The cap closes the top of a small outrunner motor's rotor and drives a propeller. Heights are in mm from the motor's mounting face, on the shaft axis.

- Shaft: 2.02 seat from z 8 to 9.6, tapering to z 9.9, with a 3 mm collar below z 8.
- Propeller: sits at z 10, hub 5 thick, two M2 × 7 screws 5 apart.
- Steel ring: bore 16.4, outside 18, top at z 8.3.
- Twelve magnets glued in the ring, 24° each, z 3.6 to 7.6, inner radius 7.2. They need even spacing.
- Stator, standing still: 14 across up to z 7.6; coils up to z 8.4 between radii 4.15 and 6.2.

Speed reaches 36,000 rpm, torque 0.03 N m and thrust 5.7 N. The coils need air, and we cannot balance the finished rotor, so it must run true as made. 2,000 a year.

Since nobody will balance the rotor, shaft bore and ring seat must share one axis. I turn both in one chucking, after milling the underside in a slug, and mill the windows last. 7075-T6 keeps the cap light and holds M2 threads.

The 2.0 mm bore is a press fit on the shaft. The ring seat is 16.44 mm, 0.04 mm over the ring's bore. Its lower end is cut into a comb of twelve teeth, 0.7 mm wide, which space the magnets.

Six spokes, 0.9 mm wide, leave large windows for air. A groove under them rises to z 8.85 and clears the coils by 0.45 mm. The hub stays solid from z 8 to 10, so each screw has 2 mm of thread. Peak torque puts 30 / 5 = 6 N on each screw. There are four tapped holes, so the propeller fits in four positions, a quarter turn apart.

The part in CadQuery (millimetres):

```python
"""Bell cap."""

from math import asin, cos, radians, sin
import cadquery as cq

M2 = 2
RING_PRESS = 0.04
SEAT_EDGE = 0.12
STATOR_H = 4
STATOR_Z = 3.6
MAGNETS = 12
MAGNET_TOP = STATOR_Z + STATOR_H
BELL_D = 18
RING_ID = 16.4
RING_TOP = 8.3
CAP_Z, CAP_TOP, CAP_FLAT_D, CAP_LEDGE = 8, 10, 9.4, 8.8
CAP_BEVEL = [(BELL_D / 2, 8.6), (8.25, 9.35)]
COIL_ROOM, COIL_ROOM_Z = (3.85, 6.6), 8.85  # groove under the spokes, for the end turns
SPIGOT_ID, COMB_W, COMB_H = 14.8, 0.7, 0.8  # the spigot ends in a comb that spaces the magnets
WINDOW_R, WINDOW_ANGLES, SPOKE_W, WINDOW_CORNER = (4.7, 7.3), (48, 72), 0.9, 1.05
SHAFT_D = 2
PROP_SCREWS = 5


def cap_windows(outer, z, height):
    """Six windows between the spokes, narrow and wide in turn, out to the given radius."""
    inner = WINDOW_R[0]
    windows = []
    for k in range(6):
        half = radians(WINDOW_ANGLES[k % 2] / 2)
        a, b = (half - asin(SPOKE_W / 2 / r) for r in (inner, outer))
        window = (
            cq.Workplane("XY", origin=(0, 0, z))
            .moveTo(inner * cos(a), -inner * sin(a))
            .lineTo(outer * cos(b), -outer * sin(b))
            .threePointArc((outer, 0), (outer * cos(b), outer * sin(b)))
            .lineTo(inner * cos(a), inner * sin(a))
            .threePointArc((inner, 0), (inner * cos(a), -inner * sin(a)))
            .close()
            .extrude(height)
            .edges("|Z")
            .fillet(WINDOW_CORNER)
        )
        windows.append(window.rotate((0, 0, 0), (0, 0, 1), 60 * k))
    return windows


bore, seat, foot = SHAFT_D / 2, (RING_ID + RING_PRESS) / 2, MAGNET_TOP - COMB_H
profile = [(bore, CAP_Z + SEAT_EDGE), (bore + SEAT_EDGE, CAP_Z), (COIL_ROOM[0], CAP_Z), (COIL_ROOM[0], COIL_ROOM_Z), (COIL_ROOM[1], COIL_ROOM_Z), (COIL_ROOM[1], CAP_Z),
           (SPIGOT_ID / 2, CAP_Z), (SPIGOT_ID / 2, foot), (seat - SEAT_EDGE, foot), (seat, foot + SEAT_EDGE), (seat, RING_TOP), (BELL_D / 2, RING_TOP), *CAP_BEVEL,
           (CAP_FLAT_D / 2, CAP_TOP), (bore, CAP_TOP)]
cap = cq.Workplane("XZ").polyline(profile).close().revolve(360, (0, 0, 0), (0, 1, 0))

teeth = (
    cq.Workplane("XY", origin=(0, 0, foot))
    .polarArray(RING_ID / 2, 0, 360, MAGNETS)
    .rect(3, COMB_W)
    .extrude(COMB_H)
)
gaps = cq.Workplane("XY", origin=(0, 0, foot)).circle(BELL_D / 2).extrude(COMB_H).cut(teeth)
cap = cap.cut(gaps)

for window in cap_windows(WINDOW_R[1], 0, CAP_TOP):
    cap = cap.cut(window)
for ledge in cap_windows(BELL_D / 2 + 2, CAP_LEDGE, 2):
    cap = cap.cut(ledge)

screws = cq.Workplane("XY").polarArray(PROP_SCREWS / 2, 0, 360, 4).circle(M2 / 2).extrude(CAP_TOP + 1)
cap = cap.cut(screws)

result = cap
```
